Please draw the fixed axle for a load wheel that runs on top of a tunnel rail. It stands out sideways from an upright aluminium arm, 15 mm thick.

Measure from the arm's inner face. The arm has a 10 mm bore, 8.5 mm deep, and a 5.5 mm hole through the rest. The wheel turns on two 6900 bearings (10 x 22 x 6) side by side, which fill 17.5 to 29.5 mm. Its tread's middle is at 22.5 mm and carries up to 250 N. On one axle in four, an encoder reader with a 14 mm bore sits between arm and wheel. Rail hangers pass at 35 mm, so nothing may reach that far.

The place is wet. A fitter must be able to change the wheel while the axle stays in the arm. Volume: 480 a year.

The axle is a cantilever, and its root decides. I turn it from stainless 303 for the wet.

A 9.98 mm spigot, 8 mm long, enters the arm's bore. An M5 thread in its end takes a screw from outside, which pulls a 14 mm collar flat against the arm. The collar is 17.5 mm long, so it also sets the bearings' place, and the encoder reader fits on it. If the spigot alone took the bending, the stress beside the M5 hole would be 250 x 22.5 / 91 = 62 MPa, which 303 bears easily.

The bearings slide onto a 9.985 mm seat up to the collar. A full 10.00 mm could be 0.008 mm too tight for that, since a 6900's bore may measure 9.992 mm; so I have the seat turned to 9.98 to 9.99 mm, and also the free end, which the bearings pass over on their way. Behind them a 9.6 mm groove holds a standard circlip, so the wheel comes off without touching the axle's screw. The free end stops 3 mm past the bearings, at 32.5 mm, clear of the hangers.

The part in CadQuery (millimetres):

```python
"""Wheel axle. Z runs towards the arm, whose inner face lies at z = 29.5; the bearings' free end is z = 0."""

import cadquery as cq

LEAD_IN = 0.5
YOKE_L = 106
WHEEL_Y = 23.5
AXLE_COLLAR = 14
AXLE_SPIGOT = 8
WHEEL_BEARING = (10, 22, 6)
PITCH = {1.6: 0.35, 2: 0.4, 3: 0.5, 4: 0.7, 5: 0.8, 6: 1, 8: 1.25, 10: 1.5, 12: 1.75}


def tapped(mouths, m, depth):
    """A blind thread; its core is drilled three pitches deeper."""
    return mouths.cboreHole(m - PITCH[m], m, depth, depth + 3 * PITCH[m])


def half_section(*points):
    """The outline of a turned piece from (diameter, z)."""
    return cq.Workplane("XZ").polyline([(d / 2, z) for d, z in points]).close()


AXLE_SHOULDER = 2 * WHEEL_BEARING[2]
AXLE_L = YOKE_L / 2 - WHEEL_Y + AXLE_SPIGOT

face = AXLE_L - AXLE_SPIGOT
seat = 9.985  # turned to 9.98 to 9.99, so that the bearings slide on
axle = (
    half_section((0, -3), (seat, -3), (seat, -1.1), (9.6, -1.1), (9.6, 0), (seat, 0), (seat, AXLE_SHOULDER), (AXLE_COLLAR, AXLE_SHOULDER), (AXLE_COLLAR, face),
                 (9.98, face), (9.98, AXLE_L), (0, AXLE_L))  # groove DIN 471
    .revolve(360, (0, 0, 0), (0, 1, 0))
    .faces("<Z or >Z").edges("%CIRCLE").chamfer(LEAD_IN)
)
axle = tapped(axle.faces(">Z").workplane(origin=(0, 0, AXLE_L)), 5, 11.5)

result = axle
```
